- The right ear of a mascot robot: a small wing of feathers, swept up and back from the side of a round head. Guests see it from all sides.
- Datum: the head's middle plane, and the nod axis, which crosses it; x points ahead.
- The head has two round pockets of 9.6 mm, 62 mm behind the nod axis, one 5 mm and one 55 mm above it. Their floors lie 162 mm to the right of the middle plane.
- From inside the head, an M3 screw comes through each floor and reaches 4 mm beyond it.
- Round the pockets the head's painted surface is double-curved.
- Tips stay within 220 mm of the middle plane.
- Load: a hand pushing a tip sideways with 20 N.
- Indoors; 40 a year.

Feathers that overlap and sweep back have undercuts from every side, so printing suits the ear and a mould would not. It is ABS, printed upright with a light filling to spare weight at the head's side, then filled and painted.

An oval pod forms the root, and its foot blends into the head's curve. Four flattened feathers grow from it, from 176 mm long at the top to 88 mm at the bottom, splayed 13 degrees away from the head. The inner face follows the head with 0.4 mm of clearance.

Two 9 mm pegs fill the pockets and stop the ear turning. Each has a 4 mm hole, 7 mm deep, for an M3 insert, so no screw shows outside. A 20 N push at the top tip acts about 147 mm above the lower peg. With pegs 50 mm apart, the upper screw carries 20 × 147 / 50 = 59 N from that height. The tip also lies 95 mm behind the pegs, which stand one above the other and bear on their ends, so there each screw has only a peg's radius of 4.5 mm as its lever: 20 × 95 / (2 × 4.5) = 211 N more, until the foot's edge meets the head. The upper screw thus carries up to 270 N. Round an insert 4 mm wide and 5 mm long that is 270 / (π × 4 × 5) = 4.3 MPa of shear, which ABS bears if it is printed solid round both holes; the light filling must stop short of them.

CAD program (build123d, mm):

```python
"""Right ear, mirrored from the left one. x points ahead and y to the left of the head's middle plane; z counts from the floor, so the nod axis lies at x = 0, z = 690."""

import functools
import math
from bisect import bisect
from itertools import accumulate
from build123d import *

FACE_LEAN = 15
FACE_PLANE = Plane((80, 0, 701), (0, 1, 0), (math.cos(math.radians(FACE_LEAN)), 0, math.sin(math.radians(FACE_LEAN))))
FACE = FACE_PLANE.location  # x to the left, y up the face, z out of it
UPRIGHT = FACE.inverse()
SKULL = [(-262, 12, 46, 24, 35, 2, 2), (-256, 42, 72, -3, 35, 2, 2), (-235, 92, 114, -45, 34, 2.1, 2), (-195, 137, 156, -87, 32, 2.3, 2), (-140, 166, 181, -123, 28, 2.5, 1.95),
         (-90, 172, 182, -141, 23, 2.6, 1.9), (-40, 167, 162, -136, 15, 2.75, 2.05), (-15, 162, 138, -126, 7, 2.9, 2.35), (0, 157, 116, -117, 0, 3, 2.6)]
POD_X, POD_Y, POD_Z, POD_SIZE, POD_TURN = -62, 162, 717, (51, 21, 72), 8
POD_FOOT, POD_FOOT_HIGH, POD_BLEND, POD_EDGE = (52, 78), 10, 4, 1.15  # the pod's foot blends into the head, out to POD_EDGE times its size
WING_SPLAY, WING_Y = 13, 173
FEATHERS = [(-93, 785, 88, 28, 12, 40), (-84, 749, 62, 25, 11, 25), (-73, 721, 51, 22, 10, 11), (-63, 696, 44, 19, 9, -3)]
AHEAD = (1, 0, 0)
EAR_PEGS = [(POD_X, POD_Z - 22), (POD_X, POD_Z + 28)]
EAR_SEAT = 162
CREST_PEGS = [(-66, 845), (-138, 812)]


def smooth(rows, at):
    """The row at that place, on curves that pass through the given rows."""
    k = min(max(bisect([r[0] for r in rows], at) - 1, 0), len(rows) - 2)

    def slope(i, c):
        a, b, d = rows[max(i - 1, 0)], rows[i], rows[min(i + 1, len(rows) - 1)]
        if a is b or b is d:
            return (d[c] - a[c]) / (d[0] - a[0])
        return ((b[c] - a[c]) / (b[0] - a[0]) * (d[0] - b[0]) + (d[c] - b[c]) / (d[0] - b[0]) * (b[0] - a[0])) / (d[0] - a[0])

    h = rows[k + 1][0] - rows[k][0]
    t = (at - rows[k][0]) / h
    return [(1 + 2 * t) * (1 - t) ** 2 * rows[k][c] + t * (1 - t) ** 2 * h * slope(k, c) + t * t * (3 - 2 * t) * rows[k + 1][c] + t * t * (t - 1) * h * slope(k + 1, c) for c in range(1, len(rows[0]))]


def cos(degrees):
    return math.cos(math.radians(degrees))


def sin(degrees):
    return math.sin(math.radians(degrees))


def ring(points):
    return Face(Wire([Edge.make_spline(points, periodic=True, parameters=list(range(len(points) + 1)))]))


def oval(z, half, top, bottom, mid, above, below, count=40):
    """Points round a full oval at depth z, at even steps from its bottom."""
    fine = []
    for t in (k - 90 for k in range(361)):
        high, n = (top - mid, above) if sin(t) > 0 else (mid - bottom, below)
        r = (abs(cos(t)) ** n + abs(sin(t)) ** n) ** (-1 / n)
        fine.append(Vector(half * r * cos(t), mid + high * r * sin(t), z))
    run = [0, *accumulate((b - a).length for a, b in zip(fine, fine[1:]))]
    spots = [(bisect(run, s := run[-1] * k / count) - 1, s) for k in range(count)]
    return [fine[i] + (fine[i + 1] - fine[i]) * ((s - run[i]) / (run[i + 1] - run[i])) for i, s in spots]


def spaced(rows, count):
    """Rows at even steps along the outline: a loft through uneven sections bulges."""
    run = [0, *accumulate(math.hypot(b[0] - a[0], max(abs(v - u) for u, v in zip(a[1:4], b[1:4]))) for a, b in zip(rows, rows[1:]))]
    return [smooth([(s, *r) for s, r in zip(run, rows)], run[-1] * k / (count - 1)) for k in range(count)]


def grown(rows, by):
    """The rows of a skin that lies so far outside the given one."""
    out = []
    for k, r in enumerate(rows):
        a, b = rows[max(k - 1, 0)], rows[min(k + 1, len(rows) - 1)]
        slopes = [(b[i] - a[i]) / (b[0] - a[0]) * way for i, way in ((1, 1), (2, 1), (3, -1))]
        mean = (2 * slopes[0] + slopes[1] + slopes[2]) / 4
        shift = -by * mean / math.hypot(1, mean)
        out.append((r[0] + shift, *(r[i + 1] + way * (by * math.hypot(1, s) + shift * s) for i, (s, way) in enumerate(zip(slopes, (1, 1, -1)))), *r[4:]))
    return out


def lofted(rows):
    with BuildPart() as part:
        loft([ring(oval(*r)) for r in rows])
    return part.part


@functools.cache
def skull(by=0):
    """The head behind its face, or a body that lies so far outside it."""
    rows = spaced(SKULL, 22)
    return lofted(grown(rows, by) if by else rows)


def ellipsoid(a, b, c):
    with BuildPart() as part:
        Sphere(1, rotation=(0, 90, 0))
        scale(by=(a, b, c))
    return part.part


def skull_side(x, z):
    """How far the head's left side lies from its middle, at that place of the upright head."""
    _, y, depth = (UPRIGHT * Pos(x, 0, z)).position
    half, top, bottom, mid, above, below = smooth(SKULL, depth)
    high, n = (top - mid, above) if y > mid else (mid - bottom, below)
    return half * (1 - abs((y - mid) / high) ** n) ** (1 / n)


def ear_foot():
    def side(x, z):
        dome = max(POD_FOOT_HIGH * (1 - math.hypot(x / POD_FOOT[0], z / POD_FOOT[1]) ** 3), -40)
        return skull_side(POD_X + x, POD_Z + z) + 1.4 + (dome + math.hypot(dome, POD_BLEND)) / 2

    long, high = (POD_EDGE * size for size in POD_FOOT)
    sections = []
    for z in ((high + 2) * k / 12 for k in range(-12, 13)):
        points = [Vector(POD_X + x, side(x, z), POD_Z + z) for x in ((long + 2) * k / 10 for k in range(-10, 11))]
        floor = Wire.make_polygon([points[-1], *((p.X, 20, p.Z) for p in (points[-1], points[0])), points[0]], close=False)
        sections.append(Face(Wire([Edge.make_spline(points, parameters=list(range(len(points)))), *floor.edges()])))
    with BuildPart() as part:
        loft(sections)
        with BuildSketch(Plane.XZ.shift_origin((POD_X, 0, POD_Z))):
            Ellipse(long, high)
        extrude(amount=-2 * POD_Y, mode=Mode.INTERSECT)
    return part.part


def ear_body():
    """The left ear: a pod on a blended foot, with four feathers, splayed from the head."""
    wing = Location((POD_X, WING_Y, 0), (0, 0, -WING_SPLAY))
    with BuildPart() as part:
        add(Pos(POD_X, POD_Y, POD_Z) * Rot(Z=POD_TURN) * ellipsoid(*POD_SIZE))
        for x, z, long, wide, thick, rise in FEATHERS:
            add(wing * Pos(x - POD_X, 3, z) * Rot(Y=rise) * ellipsoid(long, thick, wide))
        add(ear_foot())
    return part.part


def rod(d, z0, z1, places=((0, 0),), mode=Mode.ADD, plane=Plane.XY):
    """Adds or cuts round bosses between two heights."""
    add([Solid.make_cylinder(d / 2, z1 - z0, Plane(plane.from_local_coords((x, y, z0)), plane.x_dir, plane.z_dir)) for x, y in places], mode=mode)


def peg_planes():
    """The seats of pegs in the upright head, z out of it; the first two are the left ear's."""
    return [Plane((x, side * EAR_SEAT, z), AHEAD, (0, side, 0)) for side in (1, -1) for x, z in EAR_PEGS] + [Plane((x, 0, z)) for x, z in CREST_PEGS]


def pegged(shape, planes, long, play=0):
    """The shape, cut to sit on the head, with pegs that hold inserts; play is the gap left under the pegs, none for the ear."""
    with BuildPart() as part:
        add(shape)
        add(FACE * skull(0.4), mode=Mode.SUBTRACT)
        for plane in planes:
            rod(9, play, long, plane=plane)
            rod(4, 0, 7, mode=Mode.SUBTRACT, plane=plane)
    return part.part


def make_left_ear():
    return pegged(ear_body(), peg_planes()[:2], 13)


shape = make_left_ear()
plane = Plane.XZ

with BuildPart() as part:
    add(shape)
    mirror(about=plane, mode=Mode.REPLACE)

result = part.part
```
